The belt stage of each leg needs its driven pulley. It sits on a ball screw that reverses with every wave and reaches 3,533 rpm. The driving pulley has 28 teeth for an HTD 14M belt, 40 wide, and the screw must turn 1.5 times slower.

The screw's seat is Ø35. A bought cone locking assembly, Ø60 outside and 38 long, clamps the pulley to it without play and carries 1,000 N m; the drive's peak is 600 N m. Its screws are tightened from below. With the pulley's lower face as datum, a brake hub on the same shaft begins at 50 mm and runs upward; the fixed brake round it, bored Ø71, begins at 49 mm. The room round the pulley is Ø215, and the belt needs 10 mm free behind its back. Eighteen a year.

28 teeth times 1.5 gives 42, and so a rim of Ø184.4. With the belt on it, about 11 mm stays free in the Ø215 room. The rim is 44 wide for the 40 mm belt.

The locking assembly presses outward hard, so the piece is C45, with 18 mm of solid wall round its Ø60 seat. The seat is 38 deep and open below, where its screws are reached. Above it the bore narrows to Ø36, and a short Ø60 hub rises to 50 mm and meets the brake hub.

The pulley is reversed all day, so its inertia costs torque. Eight Ø30 holes on Ø126 take out nearly 2 kg and still leave 8 mm under the tooth grooves.

The blank is turned. At 18 a year the grooves are milled, half-way from each face, which needs no special hob.

The model, in CadQuery:

```python
"""Screw pulley."""

import math
import cadquery as cq

EDGE = 0.5  # lead-in on every bore, spigot and shaft end


def polar(radius, angle):
    return radius * math.cos(math.radians(angle)), radius * math.sin(math.radians(angle))


BELT_PITCH = 14
BELT_CORD = 1.4
SCREW_TEETH = 42
GROOVE_R, GROOVE_DEPTH, GROOVE_FLANK, TOOTH_TIP_R = 4.6, 6.2, 8, 1.2
PULLEY_W = 44
PULLEY_SEAT_D = 35
SHRINK_D, SHRINK_L, SCREW_HUB_L = 60, 38, 50  # a cone locking assembly clamps the screw pulley: 1000 N m without play, against 600 at peak


def pitch_radius(teeth):
    return teeth * BELT_PITCH / math.tau


def tooth_gap(teeth):
    """One groove of a pulley, on +x: the points of its outline from land to land."""
    rim, lean = pitch_radius(teeth) - BELT_CORD, math.radians(GROOVE_FLANK)
    centre = rim - GROOVE_DEPTH + GROOVE_R
    half = GROOVE_R / math.cos(lean) + (rim - centre) * math.tan(lean)
    mouth = math.sqrt(rim**2 - half**2)

    # the tooth tip is rounded between the flank and the flat land
    land = math.radians(90 + 90 / teeth) + math.asin(half / rim) / 2
    turn = land - lean
    back = TOOTH_TIP_R * math.tan(turn / 2)
    start = (mouth - back * math.cos(lean), half - back * math.sin(lean))
    end = (mouth + back * math.cos(land), half + back * math.sin(land))
    cx, cy = start[0] - TOOTH_TIP_R * math.sin(lean), start[1] + TOOTH_TIP_R * math.cos(lean)
    middle = (cx + (mouth - cx) * math.cos(turn / 2), cy + (half - cy) * math.cos(turn / 2))

    flank = (centre - GROOVE_R * math.sin(lean), GROOVE_R * math.cos(lean))
    side = [flank, start, middle, end, polar(rim, 180 / teeth)]
    return [(x, -y) for x, y in side[-2::-1]] + [(centre - GROOVE_R, 0)] + side


def toothed(teeth):
    """The outline of a whole pulley."""
    gap = tooth_gap(teeth)
    outline = cq.Workplane("XY").moveTo(*polar(pitch_radius(teeth) - BELT_CORD, -180 / teeth))
    for k in range(teeth):
        c, s = polar(1, 360 * k / teeth)
        p = [(x * c - y * s, x * s + y * c) for x, y in gap]
        outline = (
            outline.lineTo(*p[0])
            .threePointArc(p[1], p[2])
            .lineTo(*p[3])
            .threePointArc(p[4], p[5])
            .lineTo(*p[6])
            .threePointArc(p[7], p[8])
            .lineTo(*p[9])
        )
    return outline.close()


def turned(*points):
    """A solid of revolution about z from its half section (radius, z)."""
    return cq.Workplane("XZ").polyline(points).close().revolve(360, (0, 0, 0), (0, 1, 0))


rim = pitch_radius(SCREW_TEETH) - BELT_CORD
seat = (PULLEY_SEAT_D + 1) / 2

# chamfered on both sides, and clear of the tooth tips between
blank = turned(
    (0, 0),
    (rim - EDGE, 0),
    (rim + 1, EDGE + 1),
    (rim + 1, PULLEY_W - EDGE - 1),
    (rim - EDGE, PULLEY_W),
    (0, PULLEY_W),
)

hub = (
    cq.Workplane("XY", origin=(0, 0, PULLEY_W))
    .circle(SHRINK_D / 2)
    .extrude(SCREW_HUB_L - PULLEY_W)
    .faces(">Z")
    .edges()
    .chamfer(EDGE)
)

bore = turned(
    (0, 0),
    (SHRINK_D / 2 + EDGE, 0),
    (SHRINK_D / 2, EDGE),
    (SHRINK_D / 2, SHRINK_L),
    (seat + EDGE, SHRINK_L),
    (seat, SHRINK_L + EDGE),
    (seat, SCREW_HUB_L - EDGE),
    (seat + EDGE, SCREW_HUB_L),
    (0, SCREW_HUB_L),
)

lightening = cq.Workplane("XY").polarArray(126 / 2, 22.5, 360, 8).circle(30 / 2).extrude(PULLEY_W)

result = (
    toothed(SCREW_TEETH)
    .extrude(PULLEY_W)
    .intersect(blank)
    .union(hub)
    .cut(bore)
    .cut(lightening)
)
```
